Every battery box of this skate, 300 a year, has its controls in a recess in the back wall, where machines and walls may brush past. The box is 1.5 mm stainless sheet, its floor 21.5 mm above the ground, like all heights here, and its back wall's outer face 499.5 from the frame's middle. For the recess the back wall is cut open 190.4 wide, from 37 high upward, and two 6 mm holes in the floor behind it let the rain out. The lid's edge is at 502, with a notch 184 wide, and its foam seals on a line 155 high that slopes down at 50 degrees over the last 34.8 mm. To fit are a stop button (22 mm hole, head 40 across, 39 high), a main switch (22 mm, collar 46), a charging socket (24 mm, collar 30), a release socket (16 mm, collar 19), two fuse holders (12 mm, collar 16) and a meter (cut-out 58 x 26, bezel 63 x 31). Rain may run into the recess but not into the box.

The stop button decides the depth. Its head is 39 mm high, so I set the face at 462: the head ends at 501, just inside the lid's edge, where a wall can't strike it.

One sheet of 1.5 mm stainless, cut by laser and folded to a U, makes the face and both sides, so there are no seams in the corners. It is 190 mm wide outside and leaves 187 inside, a little more than the lid's notch. It stands on the floor and reaches up to the foam, with its sides cut to the slope, and it can be welded tight to floor and back wall.

The controls used by hand stand in the lower row, at 62 high: stop on the right, charging in the middle, main switch on the left. From stop head to charging collar is 21 mm, so a glove finds the button. Fuses, meter and release socket are above.

The part in CadQuery (millimetres):

```python
"""Control panel."""

import math
import cadquery as cq

SHEET = 1.5
BEND_R = 1.5
BOX_BOTTOM = 20
LID_BACK = 502
LID_TOP = 160
LID_LAP = 2.5  # the lid's skirts hang outside the long walls, and shed water past them
BOX_BACK = LID_BACK - LID_LAP
FLOOR_Z = BOX_BOTTOM + SHEET
BEVEL_RUN, BEVEL_ANGLE = 35, 50
NOTCH_W = 184
GASKET_SQUEEZED = 3.5
RIM_Z = LID_TOP - SHEET - GASKET_SQUEEZED
PANEL_Y = 462
PANEL_W = NOTCH_W + 4 * SHEET
MAIN_SWITCH_AT, CHARGE_AT, STOP_AT, METER_AT = (52, 62), (0, 62), (-56, 62), (22, 110)
FUSES_AT, FUSE_HOLE = [(-48, 110), (-24, 110)], 12.3  # for the controls, for the charging lead
METER_HOLE = (58, 26)
SWITCH_HOLE = 22.3
CHARGE_HOLE = 24.3
STOP_HOLE = 22.3
RELEASE_AT, RELEASE_HOLE = (75, 102), 16.2  # 24 V from outside lift the brakes of a dead skate, so that it can be towed


def outline(points):
    """A closed side view through the given corners."""
    return cq.Workplane("YZ").polyline(points).close()


def wall_holes(points, d, y):
    """Cutters for holes at (x, z) through an upright sheet near y."""
    return (
        cq.Workplane("XZ", origin=(0, y, 0))
        .pushPoints(points)
        .circle(d / 2)
        .extrude(2 * SHEET, both=True)
    )


SLOPE = math.radians(BEVEL_ANGLE)
RIM_KNEE = LID_BACK - BEVEL_RUN - (LID_TOP - RIM_Z) * math.tan(SLOPE / 2)
BACK_TOP = RIM_Z - (BOX_BACK - RIM_KNEE) * math.tan(SLOPE)


def under_bevel():
    """Side view of what is cut off an upright sheet so that it follows the lid's bevel."""
    return outline([(RIM_KNEE, RIM_Z), (BOX_BACK, BACK_TOP), (BOX_BACK, RIM_Z)])


reach = BOX_BACK - SHEET
height = RIM_Z - FLOOR_Z

# TIG welded tight to floor and back wall
inside = (
    cq.Workplane("XY", origin=(0, PANEL_Y, FLOOR_Z))
    .box(PANEL_W - 2 * SHEET, reach - PANEL_Y, height, centered=(True, False, False))
    .edges("|Z and <Y")
    .fillet(BEND_R)
)
panel = (
    cq.Workplane("XY", origin=(0, PANEL_Y - SHEET, FLOOR_Z))
    .box(PANEL_W, reach - PANEL_Y + SHEET, height, centered=(True, False, False))
    .edges("|Z and <Y")
    .fillet(BEND_R + SHEET)
    .cut(inside)
)
panel = panel.cut(under_bevel().extrude(NOTCH_W, both=True))
corner = [(reach - BEND_R, FLOOR_Z), (reach, FLOOR_Z), (reach, FLOOR_Z + BEND_R)]  # clears the pan's bend
panel = panel.cut(outline(corner).extrude(NOTCH_W, both=True))

for points, d in (
    ([MAIN_SWITCH_AT], SWITCH_HOLE),
    ([CHARGE_AT], CHARGE_HOLE),
    ([STOP_AT], STOP_HOLE),
    ([RELEASE_AT], RELEASE_HOLE),
    (FUSES_AT, FUSE_HOLE),
):
    panel = panel.cut(wall_holes(points, d, PANEL_Y))

panel = panel.cut(
    cq.Workplane("XY", origin=(METER_AT[0], PANEL_Y, METER_AT[1]))
    .box(METER_HOLE[0], 4 * SHEET, METER_HOLE[1])
)

result = panel
```
